Each flooded thruster of an underwater vehicle turns on one of these shafts. The motor's torque goes straight from rotor to propeller; the shaft guides the rotor and holds it in. Positions run from the rotor hub's outer face toward the motor.

- Hub: 6 mm bore, from 0 to 7.85 mm. The shaft must stay fast in it, and goes in from the outer face.
- Propeller: lies against the hub's outer face, with an 8.1 mm hole 3 mm deep.
- Bushes: 6 mm bore, from 8 to 14 and from 39 to 45 mm, wetted by sea water.
- Collar: 6 mm bore, from 45.15 to 52.15 mm, with an M3 set screw at 48.65 mm. It bears on the second bush.
- Thrust: 90 N either way. In reverse it pulls the rotor off the motor, and shaft and collar must hold it.
- 160 a year.

Sea water runs through the bushes, so the shaft is 316 stainless, turned from bar in one piece with its head.

Most of its length is 5.94 mm, which gives 0.06 mm of running play. Only the last stretch, up to about 7 mm inside the hub, is 6.026 mm, for a press fit. The thin part slips through the hub freely, and pressing begins only at the end. A short taper leads it in.

Reverse thrust shouldn't depend on that fit. A head, 7.8 mm across and 2.5 mm thick, bears on the hub's outer face and hides in the propeller's hole. Its shoulder has π/4 x (7.8² - 6²) = 19.5 mm², so 90 N presses with 4.6 MPa.

At the other end a flat, 5.5 mm long, lies under the set screw. It keeps the collar from turning, its ends stop the screw should it slip, and any burr stays below the round surface, so the collar still comes off. The shaft ends 1 mm past the collar.

The model, in FreeCAD:

```python
"""Rotor shaft. z points toward the motor; the hub's outer face, from which positions are counted above, is at z = -44."""

import FreeCAD as App
import Part
from FreeCAD import Vector

SHAFT_PRESS = 0.026
RUN = 0.06
STEM_END = -35
SHAFT_D = 6
END_PLAY = 0.15
COLLAR_L = 7
ROTOR_TOP = STEM_END - 1 - END_PLAY
ROTOR_END = -44
COLLAR_Z = 1 + END_PLAY
SET_Z, SHAFT_FLAT, SHAFT_FLAT_L = COLLAR_Z + COLLAR_L / 2, 2.5, 5.5


def profile(*points):
    """The half section of a round piece as (radius, z); a point's third number chamfers that corner."""
    corners = []
    for before, point, after in zip(points[-1:] + points[:-1], points, points[1:] + points[:1]):
        here = Vector(point[0], 0, point[1])
        if len(point) > 2:
            for p in (before, after):
                corners.append(here + (Vector(p[0], 0, p[1]) - here).normalize() * point[2])
        else:
            corners.append(here)
    return corners


def turned(section):
    face = Part.Face(Part.makePolygon(section + section[:1]))
    return face.revolve(Vector(0, 0, 0), Vector(0, 0, 1), 360)


SHAFT_TOP = COLLAR_Z + COLLAR_L + 1
SHAFT_SECTION = profile((0, SHAFT_TOP), ((SHAFT_D - RUN) / 2, SHAFT_TOP, 0.5), ((SHAFT_D - RUN) / 2, ROTOR_TOP - 0.5), ((SHAFT_D + SHAFT_PRESS) / 2, ROTOR_TOP - 1), ((SHAFT_D + SHAFT_PRESS) / 2, ROTOR_END),
                        (3.9, ROTOR_END), (3.9, ROTOR_END - 2.5, 0.3), (0, ROTOR_END - 2.5))

shaft = turned(SHAFT_SECTION)
flat = Part.makeBox(SHAFT_D, 2, SHAFT_FLAT_L, Vector(-SHAFT_D / 2, -SHAFT_FLAT - 2, SET_Z - SHAFT_FLAT_L / 2))
shaft = shaft.cut(flat)  # flat for the set screw

result = shaft
Part.show(result)
```
